One spring must give a cutter's hand lever its rest position: it opens the lever after each squeeze and resists an outward pull, which releases the ratchet. Datum: the lever's pivot, x toward the grip, y up, z toward the near cheek.

- Fixed pins across the body: 6 mm at (−38.6, −11.1) and 3 mm at (−27.2, −11.7).
- At rest the lever's near wall can be pushed up at (−11.5, −1.6), z 2.5 to 8.
- Its far wall lifts from below at (−25, −8.4), z −8 to −5, as soon as the lever goes outward.
- Free width round the 6 mm pin: z −8.6 to +6.1.
- Force at the grip, 150 mm out: 2 to 4 N opening; about 10 N to start an outward pull.
- Lever travel: 30° inward, 16° outward.
- 50,000 a year, oiled, on dusty sites.

I let the two legs of a torsion spring do the two jobs. It is coiled from 2.5 mm spring steel wire, with 4.6 turns at 10 mm mean diameter. The coil is 7.5 mm inside, loose on the 6 mm pin, and it fits the free width.

The 32 mm leg leaves on the near side and lies under the lever's near wall. The 16.5 mm leg leaves on the far side and rests on the 3 mm pin, just above the far wall's lifting point. At rest the pin carries its preload; an outward pull has to take that over before the lever moves.

With the legs counted as half a turn, the rate is about 43 N mm a degree. Wound 26° at fitting, the spring holds 1.1 N m. The long leg then pushes with about 41 N, 11.5 mm from the pivot, which is 3 N at the grip.

CAD program (CadQuery, mm):

```python
"""Lever spring, drawn as fitted with the lever at rest; free, it is wound 26 degrees less.

The origin is on the coil's axis, at (-39, -10.5, -7.1) from the lever's pivot; the axes point the same way.
"""

from math import cos, radians, sin
import cadquery as cq


def polar(radius, angle, centre=(0, 0)):
    return centre[0] + radius * cos(radians(angle)), centre[1] + radius * sin(radians(angle))


COIL_GAP = 0.05
LEVER_SPRING = (2.5, 5, 16.5, 215, 1649.5, 32)


def spring_ends(wire, radius, first, heading, wound, last):
    """The ends of a torsion spring's legs; its coil starts at z = 0 and rises."""
    out = heading - wound
    return ((*polar(-first, heading, polar(radius, heading + 90)), 0),
            (*polar(last, out, polar(radius, out + 90)), (wire + COIL_GAP) * wound / 360))


wire, radius, _, heading, _, _ = LEVER_SPRING
start, end = (cq.Vector(*point) for point in spring_ends(*LEVER_SPRING))

helix = cq.Wire.makeHelix(wire + COIL_GAP, end.z, radius, lefthand=True)
coil = helix.Edges()[0].rotate(cq.Vector(0, 0, 0), cq.Vector(0, 0, 1), heading + 90)
path = cq.Wire.assembleEdges([
    cq.Edge.makeLine(start, coil.startPoint()),
    coil,
    cq.Edge.makeLine(coil.endPoint(), end),
])

result = (
    cq.Workplane(cq.Plane(origin=start, normal=cq.Vector(*polar(1, heading), 0)))
    .circle(wire / 2)
    .sweep(path, isFrenet=True, transition="transformed")
)
```
